- One rail runs front to back under each side of a freezer cabinet. It links floor pan, feet, compressor tray and lower door hinge.
- Datum, mm: x outward from the rail's centre line, y back from the cabinet front, z up from the ground.
- Floor pan and compressor tray lie on z 34; tray screws (3.5 mm) at x 0, y 440 and 510.
- M8 levelling foot at x 0, y 18. Skids screwed on at x 32.5, y 88 and 420.
- Front sheet's rear face: y 0.6. M5 hinge screws enter at x −12, 12 and 36.5, z 22, on either hand.
- Side wall: inner face x 50.4; its rear lap lies at y 544.4, with a 3.5 mm screw at x 42.5, z 21.
- Stay above z 10.
- Load: 730 N, spread between the foot and the rear skid.
- 4,000 a year; left and right should be the same part.

The rail is a channel, open downward, 91 mm wide and 22 mm high in 2 mm galvanised sheet. Over the 402 mm between foot and rear skid, 730 N gives 730 × 402 / 8 = 37 N·m. With I = 9,450 mm⁴ the flange edges see about 69 MPa, half of what even soft sheet of this grade yields at.

Folded ends close the channel. The front one backs the cabinet's front sheet and takes clinch nuts for the hinge; the rear one is widened to 96 mm to reach the side wall's corner screw. The side flanges stop short of both ends, so the bends don't collide.

Hinge, skid and corner holes are repeated on both sides of the centre line. One part therefore serves left and right, and the hinge can go on either hand. The foot's hole is 10.5 mm, for the collar of an M8 weld nut.

The model, in build123d:

```python
"""Base rail."""

from math import radians, tan
from build123d import *

DEPTH = 545
HEIGHT = 819
SILL = 12
SKIN = 0.6
SKIN_R = 1.2
LAP = 15
FLOOR_Z = 34
RAIL_X = 247.5
RAIL_W = 91
RAIL_T = 2
FOOT_Y = 18
SKID_X, SKID_YS = 280, (88, 420)
TRAY_YS = (440, 510)
CORNER_X, CORNER_Z = 290, 810  # rear corner screws
PILOT = 2.7
LOWER_Z, LOWER_XS = 22, (235.5, 259.5, 284)
X, Y, Z = Vector(1, 0, 0), Vector(0, 1, 0), Vector(0, 0, 1)
CUT = Mode.SUBTRACT
SIDES = (-1, 1)


def span(half, middle=0):
    return middle - half, middle + half


def facing(at, way):
    """A place whose z axis points the given way."""
    return Plane(at, x_dir=Y if abs(way.X) > 0.5 else X, z_dir=way).location


def block(x, y, z, along="z", r=0, taper=0, mode=Mode.ADD):
    """A rectangle, extruded from the first limit of one axis to the second."""
    k = "xyz".index(along)
    (start, end), u, v = ((x, y, z) * 2)[k:k + 3]
    n, a, b = ((X, Y, Z) * 2)[k:k + 3]
    plane = Plane(n * start + a * sum(u) / 2 + b * sum(v) / 2, x_dir=a, z_dir=n * (end - start))
    with BuildPart() as pad:
        with BuildSketch(plane):
            size = abs(u[1] - u[0]), abs(v[1] - v[0])
            RectangleRounded(*size, r) if r else Rectangle(*size)
        extrude(amount=abs(end - start))
        if taper:
            draft(pad.faces().filter_by(plane, reverse=True), plane, taper)
    add(pad.part, mode=mode)


def rods(places, way, d, length, taper=0, mode=Mode.ADD):
    seat = (Align.CENTER, Align.CENTER, Align.MIN)
    with Locations([facing(at, way) for at in places]):
        if taper:
            Cone(d / 2, d / 2 - length * tan(radians(taper)), length, align=seat, mode=mode)
        else:
            Cylinder(d / 2, length, align=seat, mode=mode)


def holes(places, way, d, length, taper=0):
    rods(places, way, d, length, taper, CUT)


def bent_line(p, radii):
    """Straights through the corners, with a quarter circle in each."""
    here = p[0]
    for a, b, c, r in zip(p, p[1:], p[2:], radii):
        come, go = (b - a).normalized(), (c - b).normalized()
        if (b - come * r - here).length > 0.01:
            Line(here, b - come * r)
        here = b + go * r
        TangentArc(b - come * r, here, tangent=come)
    Line(here, p[-1])


def fold(plane, corners, limits, t=SKIN, r=SKIN_R):
    """A folded section; the metal lies left of the line through the corners."""
    p = [Vector(c) for c in corners]
    radii = [r + t * ((b - a).cross(c - b).Z > 0) for a, b, c in zip(p, p[1:], p[2:])]
    with BuildSketch(plane.offset(limits[0])) as section:
        with BuildLine():
            bent_line(p, radii)
            offset(amount=t, side=Side.LEFT)
        make_face()
    extrude(section.sketch, limits[1] - limits[0], dir=plane.z_dir)


half, nose, rear = RAIL_W / 2, SKIN + 2 * RAIL_T + 1, DEPTH - SKIN
with BuildPart() as rail:
    fold(Plane.XZ, [(half, SILL), (half, FLOOR_Z), (-half, FLOOR_Z), (-half, SILL)], (12 - DEPTH, -nose), RAIL_T, RAIL_T)
    fold(Plane.YZ, [(LAP, FLOOR_Z), (SKIN, FLOOR_Z), (SKIN, SILL)], span(half - 5), RAIL_T, RAIL_T)
    block(span(half), (SKIN, SKIN + RAIL_T), (SILL, FLOOR_Z - 5))
    holes([(s * (x - RAIL_X), SKIN, LOWER_Z) for s in SIDES for x in LOWER_XS[1:]], Y, 6.4, RAIL_T)
    fold(Plane.YZ, [(rear, SILL), (rear, FLOOR_Z), (rear - LAP, FLOOR_Z)], span(half - 5), RAIL_T, RAIL_T)
    block(span(half + 2.5), (rear - RAIL_T, rear), (SILL, FLOOR_Z - 5))  # holds the side wall's corner
    holes([(s * (CORNER_X - RAIL_X), rear, HEIGHT + SILL - CORNER_Z) for s in SIDES], -Y, PILOT, RAIL_T)
    holes([(0, FOOT_Y, FLOOR_Z)], -Z, 10.5, RAIL_T)  # for the collar of a DIN 929 M8 weld nut
    holes([(s * (SKID_X - RAIL_X), y, FLOOR_Z) for s in SIDES for y in SKID_YS], -Z, 4, RAIL_T)
    holes([(0, y, FLOOR_Z) for y in TRAY_YS], -Z, PILOT, RAIL_T)

result = rail.part
```
